Behind a planetary gearhead hangs its motor, and this part joins the two and keeps them on one axis. Its front face, toward the gears, is z = 0.
- Titanium gearhead shell: end face at z = -1, 43 mm outside, 33 mm bore, four M2.5 threads 6 deep on a 38 mm circle from 45°.
- Motor: aluminium case 32 mm across, mounting face at z = -4, centring boss 11.96 mm across and 1.5 long, three M2.5 threads 5 deep on a 22 mm circle from 60°.
- A loose thrust washer, 0.5 mm thick and 27.8 mm across, lies on z = 0, and planets rub on it.
- Motor leads pass close outside the shell.
- Torque 0.02 N m from the motor, 0.04 N m from the brake on its back; -173 °C to a hot day. Four a year.

Torque is negligible here, so centring decides the part. It is turned from titanium grade 2, the shell's metal, so that the pilot neither jams nor loosens in the cold. Pilot and bore can be cut in one setting.

A 32.96 mm pilot, 1 mm long, enters the shell, and the motor's boss enters the 12 mm bore. The boss is aluminium, so in the cold its play grows from 0.04 to about 0.065 mm; the grip of the motor's screws keeps it centred. The rim is 43 mm across, flush with the shell, to leave the leads their way.

The washer has to lie flat, so the three motor screws are countersunk from the front, with heads just below the surface. At 8 mm long they hold about 4 mm in the motor.

The four screws into the shell come from behind, outside the motor. On their 38 mm circle the heads clear its case by 0.75 mm, so motor and plate go on as one unit.

CAD program (CadQuery, mm):

```python
"""Motor plate. z = 0 faces the gears, on a pilot that sits in the shell; the motor's pilot sits in the bore."""

import cadquery as cq

FIT = 0.04
CLEAR = {2: 2.4, 2.5: 2.9, 3: 3.4, 4: 4.5, 5: 5.5, 6: 6.6}
SUNK_HEAD = {2.5: 5.6, 4: 8.96}  # ISO 10642
SHELL_D = 43
RING_D = 33
MOTOR_PLATE_T, MOTOR_PLATE_PCD, MOTOR_PLATE_PILOT = 4, 38, 1
MOTOR_PCD = 22
MOTOR_PILOT = 12

pilot = RING_D - FIT
plate = (
    cq.Workplane("XY", origin=(0, 0, -MOTOR_PLATE_T))
    .circle(SHELL_D / 2)
    .extrude(MOTOR_PLATE_T - MOTOR_PLATE_PILOT)
    .edges("%CIRCLE")
    .chamfer(0.3)
    .faces(">Z")
    .workplane()
    .circle(pilot / 2)
    .extrude(MOTOR_PLATE_PILOT)
    .faces(">Z")
    .edges()
    .chamfer(0.3)
    .faces(">Z")
    .workplane()
    .hole(MOTOR_PILOT)
    .edges("%CIRCLE")
    .edges(cq.selectors.RadiusNthSelector(0))
    .chamfer(0.3)
)
plate = (
    plate.faces(">Z")
    .workplane(origin=(0, 0, 0))
    .polarArray(MOTOR_PLATE_PCD / 2, 45, 360, 4)
    .hole(2.7)
)
plate = (
    plate.faces(">Z")
    .workplane(origin=(0, 0, 0))
    .polarArray(MOTOR_PCD / 2, 60, 360, 3)
    .cskHole(CLEAR[2.5], SUNK_HEAD[2.5] + 0.2, 90)
)

result = plate
```
